Please close the outboard side of a small gearbox that swings with a robot vacuum's wheel. Two are used in each robot, left and right, so 200,000 a year.

Datum: the case's rim is z 0, outboard positive; x runs from the pivot to the axle.

- Case: ABS, round-ended, centres 54 apart, rim radii 14.2 inside and 15.9 outside. Four 4.4 screw posts for 2.2 screws at x 12 and 40, y ±12.8.
- Pivot: at x 0 the arm turns in a 9.3 bore, z 5 to 7, with about 20 N.
- Gear pins: 2 mm, ending at z 1, at x 12.6, 25.2 and 37.8. The gears' upper faces are at z -7.6, -4.2 and -0.8; allow 0.2 play.
- Axle: 5 mm at x 54, in a bush 10 across and 5 long with 0.6 steps at its ends, z -0.9 to 4.1. Load up to 65 N. The gear on the axle, 26 across, has its upper face at z -1.1.
- The wheel's hub starts at z 5.6.

Dust and hair must stay out, grease in.

The cover is symmetrical about the line from pivot to axle, so one ABS moulding fits both sides.

A 2 mm plate covers the rim. A lip 0.8 deep runs 0.15 inside the case's wall, breaks round the screw posts, and both centres the cover and lengthens the way for dust.

At the pivot a hollow journal, 9 across, turns in the 9.3 bore. The shoulder behind it, at z 4.5, limits end play.

Three posts, 4.6 across, reach down to 0.2 from the gears. Their blind bores take the pins, which are then trapped without a press.

The bush sits in a 13.6 boss that stands out on both faces of the plate. It is pressed in from inside by 0.06 against a shoulder, and a collar is heat staked over its step. The boss ends at z 5.4, 0.2 short of the wheel's hub.

The part in CadQuery (millimetres):

```python
"""Gear cover. The case's rim, z 0 in the brief, lies at z 20 here."""

from math import radians, tan
import cadquery as cq

THIN = 2
DRAFT = 1
LOW_DRAFT = 0.5
SMALL_CLEAR = 2.5
SMALL_BOSS_D = 4.4
SIDES = (1, -1)                                          # of the line from pivot to axle
MODULE = 0.6
PINION_TEETH, CLUSTER_TEETH, OUTPUT_TEETH = 12, 30, 42
OUTPUT_FACE = 6
GEAR_LEVEL = 3.4
FIRST_LEVEL = 2.7
CLUSTER_H = GEAR_LEVEL + OUTPUT_FACE + 0.3
STAGE = MODULE * (PINION_TEETH + CLUSTER_TEETH) / 2
ARM_L = 3 * STAGE + MODULE * (PINION_TEETH + OUTPUT_TEETH) / 2
GEAR_PINS = [(STAGE * (k + 1), FIRST_LEVEL + GEAR_LEVEL * k) for k in range(3)]  # along the arm, level
CASE_R = 16
CASE_H = 20
JOURNAL_D = 9
CASE_SCREWS = [(u, s * 12.8) for u in (12, 40) for s in SIDES]
AXLE_D = 5
BUSH_D = 10
BUSH_L = 5
BUSH_STEP = 0.6
OUTER_BUSH_Z = 19.1
HUB_START = 25.6


def lean(height, draft=LOW_DRAFT):
    return abs(height) * tan(radians(draft))


def turned(profile, u=0):
    """Revolves a profile of (radius, z) about an upright axis at u along the arm."""
    return cq.Workplane("XZ").polyline(profile).close().revolve(360, (0, 0), (0, 1)).translate((u, 0, 0))


def post(u, z0, z1, d, draft=LOW_DRAFT):
    """A round boss from its root z0 to its free end z1, where it is d across."""
    return turned([(0, z0), (d / 2 + lean(z1 - z0, draft), z0), (d / 2, z1), (0, z1)], u)


def arm_plate(r, height):
    return cq.Workplane("XY", origin=(ARM_L / 2, 0, CASE_H)).slot2D(ARM_L + 2 * r, 2 * r).extrude(height)


def bush_seat(body, mouth, bottom, end, staked):
    """A lead-in, a press of 0.06 down to a shoulder, and a way on for the axle. A collar at the mouth is heat staked into the bush's step."""
    r, grip = BUSH_D / 2 - 0.03, (bottom + mouth) / 2
    seat = turned([(0, mouth), (r + 0.15, mouth), (r, grip), (r, bottom - BUSH_STEP), (r - 0.4, bottom),
                   (AXLE_D / 2 + 0.5, bottom), (AXLE_D / 2 + 0.3, end), (0, end)], ARM_L)
    inner, outer, face = (BUSH_D / 2 - BUSH_STEP, r + 0.3, mouth + BUSH_STEP) if staked else (r + 0.15, r + 0.9, mouth - BUSH_STEP)
    collar = turned([(inner, mouth), (outer, mouth), (outer - 0.1, face), (inner + 0.1, face)], ARM_L)
    return body.cut(seat).union(collar)


staked = True  # as fitted, with the collar closed over the bush; False gives the cover as moulded

top = CASE_H + THIN
cover = arm_plate(CASE_R, THIN)

# dust lip, which also locates the cover
lip = (
    arm_plate(CASE_R - 1.95, -0.8)
    .cut(arm_plate(CASE_R - 2.95, -0.8))
    .cut(cq.Workplane("XY", origin=(0, 0, CASE_H)).pushPoints(CASE_SCREWS).circle(SMALL_BOSS_D / 2 + 0.3).extrude(-0.8))
)
cover = cover.union(lip)

cover = cover.union(turned([(0, top), (7, top), (6.9, top + 2.5), (JOURNAL_D / 2, top + 2.5), (JOURNAL_D / 2 - 0.05, top + 6.5), (JOURNAL_D / 2 - 0.5, top + 7), (0, top + 7)]))
cover = cover.cut(turned([(0, CASE_H), (5, CASE_H), (4.9, top + 0.6), (2.7, top + 0.6), (2.6, top + 5.2), (0, top + 5.2)]))

for u, level in GEAR_PINS:
    face, floor = level + CLUSTER_H + 0.2, CASE_H + 1.1
    cover = cover.union(post(u, CASE_H, face, 4.6, DRAFT))
    cover = cover.cut(turned([(0, face), (1.2, face), (1.025, max(face + 0.4, floor - 3)), (1.025, floor), (0, floor)], u))

cover = cover.union(post(ARM_L, top, HUB_START - 0.2, BUSH_D + 3.6))
cover = cover.union(post(ARM_L, CASE_H, OUTER_BUSH_Z, BUSH_D + 3.6))
cover = bush_seat(cover, OUTER_BUSH_Z, OUTER_BUSH_Z + BUSH_L, HUB_START, staked)
cover = cover.cut(cq.Workplane("XY", origin=(0, 0, CASE_H)).pushPoints(CASE_SCREWS).circle(SMALL_CLEAR / 2).extrude(THIN))

result = cover
```
